A nozzle for laying silicone sealant along the edge of a window pane.

- It screws into a holder of 304 stainless steel with a G1/8 thread, 13 mm deep, behind a flat seat.
- Its tip must be 80 mm from that seat, on the axis about which the head turns.
- The nozzle leans 17° away from the window frame. Its tip's centre runs 4.5 mm from the frame and 4 mm above the glass; the frame rises 65 mm above the glass.
- Bead: a 5 × 5 mm fillet, laid at 200 mm/s or faster.
- Sealant pressure at the inlet: up to 120 bar.
- Silicone cures inside when work stops, so users take it off often, with a spanner.
- 120 a year.

The tip has to come close to the frame, and the sealant should lose little pressure on its way. So the outside is slim only where it must be, and the bore is narrow only at the end.

The body is 13 mm thick for 40 mm, then tapers to 4.5 mm at the tip. Leaning 17°, the tip's edge passes 2.3 mm from the frame, and the gap grows upwards because the cone opens by only 6° on a side.

The bore is 5 mm wide for most of the length and 3 mm for the last 34 mm. For a plain viscous flow, resistance goes with the fourth power, so the wide part resists about an eighth as much per millimetre. It also leaves less cured silicone in the narrow hole to push out.

I turn it from 304 bar. Two flats, 11 mm across, take the spanner. The thread has a relief at the seat, so the shoulder closes fully and the 80 mm holds. The holder is 304 too, and dry threads of that pair can seize when they are undone often. So the thread gets a little anti-seize paste at the first fitting and each time the nozzle goes back, with none in the bore. I have a tube of it packed with the machine, and the manual asks for it.

CAD program (build123d, mm):

```python
"""Nozzle. G1/8, with flats for a spanner. Its thread goes in with anti-seize paste, each time."""

from build123d import *

X, Y, Z = Vector(1, 0, 0), Vector(0, 1, 0), Vector(0, 0, 1)
BOTH = (-1, 1)
CUT = Mode.SUBTRACT
G18 = 9.73
NOZZLE_L = 80
NOZZLE_D, NOZZLE_AF, NOZZLE_FLATS = 13, 11, (4, 16)
NOZZLE_SHANK, NOZZLE_BORE_L = 11.5, 45  # its thread, and how far the wide part of its bore runs past the seat


def facing(at, way, x_dir=None):
    """A place whose z points along way."""
    way = Vector(way)
    return Location(Plane(origin=at, x_dir=x_dir or (Y if abs(way.X) > 0.9 else X - way * way.X), z_dir=way))


def span(size, middle=0):
    return middle - size / 2, middle + size / 2


def block(x, y, z, mode=Mode.ADD):
    with Locations((min(x), min(y), min(z))):
        Box(abs(x[1] - x[0]), abs(y[1] - y[0]), abs(z[1] - z[0]), align=(Align.MIN,) * 3, mode=mode)


def turned(profile, spots=((0, 0, 0),), way=Z, mode=Mode.ADD):
    """A profile of (diameter, z) revolved about way, at each spot."""
    with BuildPart(mode=Mode.PRIVATE) as body:
        with BuildSketch(Plane.XZ):
            Polygon(*[(d / 2, z) for d, z in profile], align=None)
        revolve(axis=Axis.Z)
    with Locations(*[facing(at, way) for at in spots]):
        add(body.part, mode=mode)


wide, step, end, relief = 5, NOZZLE_BORE_L, -NOZZLE_SHANK, 8.3
with BuildPart() as nozzle:
    turned([(wide, end), (relief, end), (G18, end + 0.7), (G18, -2), (relief, -2), (relief, 0), (NOZZLE_D, 0), (NOZZLE_D, step - 5), (4.5, NOZZLE_L), (3, NOZZLE_L), (3, step + 0.6), (wide, step)])
    for s in BOTH:
        block(span(NOZZLE_D), (s * NOZZLE_AF / 2, s * NOZZLE_D), NOZZLE_FLATS, CUT)

result = nozzle.part
```
